- Keeps wheel spray off the electronics above a robot's sprung rear axle, and cools a brake resistor unit.
- Datum: the underside of two rails, z = 0, in the middle of the bay; x across, y rearward.
- Rails: 30 mm wide at x = ±120, with M6 threads at y = ±55.
- Frame tubes close the bay at y = ±102.5, with tops at z = -130. Wheel-house walls stand at x = ±198.
- The axle and what is tied to it rise to z = -50, and its ends, from x = ±188 outward, to z = -39.
- Dampers, 42 mm thick, stand at x = ±165, y = -117.5.
- Tabs on the frame, 6 mm thick, lie against the wheel-house walls from y = 57 rearward; the part is fitted past them from below.
- Four moving motor cables leave rearward within x = ±50, between z = -30 and -76.
- Resistor unit: four M4 on 166 x 60 mm, on top between the rails; up to 390 W for half a minute.
- 150 a year.

Spray comes from below, so the part is a tunnel: a roof screwed under the rails, and a wall hanging down in front and behind. One folded sheet gives all three without a seam.

The walls are 138 mm deep and hang 8 mm below the tubes' tops, so water drips off between the tubes and not onto them. The sheet stays 1 mm clear of tubes and wheel houses. Its front corners are cut away for the dampers, and its rear corners so that it passes the tabs.

Aluminium 5052 folds well, resists salt water and spreads heat. At 1.5 mm the pan weighs about 0.65 kg and takes up 0.58 kJ per kelvin. Half a minute at 390 W is 11.7 kJ, which warms it by about 20 K. The resistor unit is screwed flat on the roof, into pressed-in nuts.

A window of 130 x 56 mm in the rear wall passes the cables, and a slit rubber sheet can cover it. The cut edges are brushed.

The model, in build123d:

```python
"""Splash pan. A tunnel over the rear axle, from liner to liner; it is also the brake chopper's heat sink."""

from build123d import *

SIDES = (1, -1)  # left, right
CUT = Mode.SUBTRACT
X, Y, Z = Vector(1, 0, 0), Vector(0, 1, 0), Vector(0, 0, 1)
OVER = Rot(180, 0, 0)
CLINCH_D = 5.4
HALF_W = 300
SKIRT_Z = 102
WALL = 3
LINER_X = 198
TUBE = 30
HALF_TUBE = TUBE / 2
FLOOR_Z = SKIRT_Z + WALL + HALF_TUBE
FLOOR_TOP = FLOOR_Z + HALF_TUBE
FLOOR_RAIL_X = 120
BAY_REAR_Y = 190
REAR_CROSS_Y = 425
BOX_Y = (BAY_REAR_Y + REAR_CROSS_Y) / 2
LINER_TAB_T = 6
LINER_TAB_REACH = 35
BOX_RAIL_Z = 280
SPLASH_T, SPLASH_Z, SPLASH_PITCH, APRON_WINDOW, APRON_Z = 1.5, BOX_RAIL_Z - HALF_TUBE, 110, (130, 56), 212
CHOPPER_PITCH = (166, 60)
REAR_DAMPER_X = 165


def block(xs, ys, zs, mode=Mode.ADD):
    """A box between two values on each axis."""
    with Locations((min(xs), min(ys), min(zs))):
        Box(*(max(v) - min(v) for v in (xs, ys, zs)), align=Align.MIN, mode=mode)


def prism(sketch, axis, start, end, mode=Mode.ADD):
    """Extrudes a sketch along x (drawn in y, z), y (in x, z) or z (in x, y)."""
    plane, way = {"x": (Plane.YZ.offset(start), X), "y": (Plane.XZ.offset(-start), Y), "z": (Plane.XY.offset(start), Z)}[axis]
    extrude(plane * sketch, amount=end - start, dir=way, mode=mode)


def shape(*corners):
    """A closed outline through corners (u, v), or (u, v, radius) where it is rounded."""
    with BuildSketch() as sketch:
        with BuildLine():
            Polyline([c[:2] for c in corners], close=True)
        make_face()
        for u, v, radius in (c for c in corners if len(c) == 3):
            fillet(sketch.vertices().sort_by_distance((u, v, 0))[0], radius)
    return sketch.sketch


def symmetric(*corners):
    """An outline from its right half."""
    return shape(*corners, *((-u, *rest) for u, *rest in reversed(corners)))


def discs(d, spots=((0, 0),)):
    with BuildSketch() as sketch:
        with Locations(*spots):
            Circle(d / 2)
    return sketch.sketch


def pads(w, h, radius, spots=((0, 0),)):
    """Rounded rectangles, or slots where the radius is half the smaller side."""
    with BuildSketch() as sketch:
        with Locations(*spots):
            if 2 * radius < min(w, h):
                RectangleRounded(w, h, radius)
            else:
                SlotOverall(max(w, h), min(w, h), rotation=90 * (h > w))
    return sketch.sketch


def bore(d, axis, start, end, spots=((0, 0),)):
    prism(discs(d, spots), axis, start, end, CUT)


def grid(du, dv, nu=2, nv=2, at=(0, 0)):
    return [(at[0] + du * (i - (nu - 1) / 2), at[1] + dv * (j - (nv - 1) / 2)) for i in range(nu) for j in range(nv)]


def channel(half, height, t):
    """The section of a folded U, by its outside sizes, with its back on v = 0 and bends of one thickness inside."""
    return symmetric((half, 0, 2 * t), (half, height), (half - t, height), (half - t, t, t))


CHOPPER_SCREWS = grid(*CHOPPER_PITCH)

half, long = LINER_X - 1, (REAR_CROSS_Y - BAY_REAR_Y - TUBE) / 2 - 1
with BuildPart() as part:
    prism(OVER * channel(long, SPLASH_Z - FLOOR_TOP + 8, SPLASH_T), "x", -half, half)
    for s in SIDES:  # room for the dampers, and to pass the liners' tabs
        block((s * (REAR_DAMPER_X - 25), s * HALF_W), (-long, BAY_REAR_Y + 25 - BOX_Y), (-SPLASH_Z, 0), CUT)
        block((s * (half - LINER_TAB_T), s * HALF_W), (long - LINER_TAB_REACH - 12, long), (-SPLASH_Z, 0), CUT)
    prism(pads(*APRON_WINDOW, 10, [(0, APRON_Z - SPLASH_Z)]), "y", 0, long, CUT)
    bore(6.6, "z", -SPLASH_T, 0, grid(2 * FLOOR_RAIL_X, SPLASH_PITCH))
    bore(CLINCH_D, "z", -SPLASH_T, 0, CHOPPER_SCREWS)

result = part.part
```
